Vibration on vehicles must not loosen the nut that clamps a switch in its panel, and this washer goes between the two. It passes over an 11.86 mm threaded barrel, bears on a panel with a 12.1 mm hole and on a glass-filled nylon nut whose flat face is 15.3 mm across, and is tightened with 0.5 N m. Rain reaches it, and 200,000 are needed a year.

A plain washer would let the nut creep, so this one has teeth that bite into both faces. It is stamped from 0.4 mm stainless 420 and then hardened, so that the teeth spring and keep their edges, and it resists rain.

Twelve teeth, each 2 mm wide, point inward from a narrow rim. Each is twisted by 10° about its radial centreline, so its two side edges run radially and stand 0.17 mm proud, one toward the panel and one toward the nut. This makes the washer 0.74 mm high before it is tightened. Teeth bent across their roots would lock the nut little better than a plain washer: their biting edges would lie along the direction of turning and could slide in their own grooves. Radial edges oppose the turning, and all the teeth lean so that loosening the nut stands them steeper and digs their edges in. They lean the same way seen from either side, so the washer can go on either way round. The twist builds up over 0.4 mm beside the rim, and the last 0.25 mm of each edge stands at full height.

The rim is 15.2 mm across and stays within the nut's face. The teeth end 6.1 mm from the axis, which clears the thread by 0.17 mm, and their biting edges, from 6.2 mm outward, land just outside the panel's hole. The gaps between them are over 1 mm wide, well above the strip's thickness, so the punches stay sturdy.

The model, in CadQuery:

```python
"""Lock washer."""

import cadquery as cq

WASHER_R, WASHER_T, WASHER_RIM_R = 7.6, 0.4, 6.85
TEETH, TOOTH_W, TOOTH_ROOT, TOOTH_END, TOOTH_L, TOOTH_TWIST = 12, 2.0, 6.75, 6.1, 0.25, 10

# From its end outward: fully twisted, then untwisting to lie flat in the rim
# The twist's direction suits a right-hand thread: loosening the nut digs the side edges in
tooth = (
    cq.Workplane("YZ", origin=(TOOTH_END, 0, WASHER_T / 2))
    .transformed(rotate=(0, 0, -TOOTH_TWIST))
    .rect(TOOTH_W, WASHER_T)
    .extrude(TOOTH_L)
    .transformed(offset=(0, 0, TOOTH_L))
    .rect(TOOTH_W, WASHER_T)
    .transformed(rotate=(0, 0, TOOTH_TWIST), offset=(0, 0, TOOTH_ROOT - TOOTH_END - TOOTH_L))
    .rect(TOOTH_W, WASHER_T)
    .loft(ruled=True)
    .transformed()
    .rect(TOOTH_W, WASHER_T)
    .extrude(0.4)
)

washer = cq.Workplane("XY").circle(WASHER_R).circle(WASHER_RIM_R).extrude(WASHER_T)
for i in range(TEETH):
    washer = washer.union(tooth.rotate((0, 0, 0), (0, 0, 1), i * 360 / TEETH))

result = washer
```
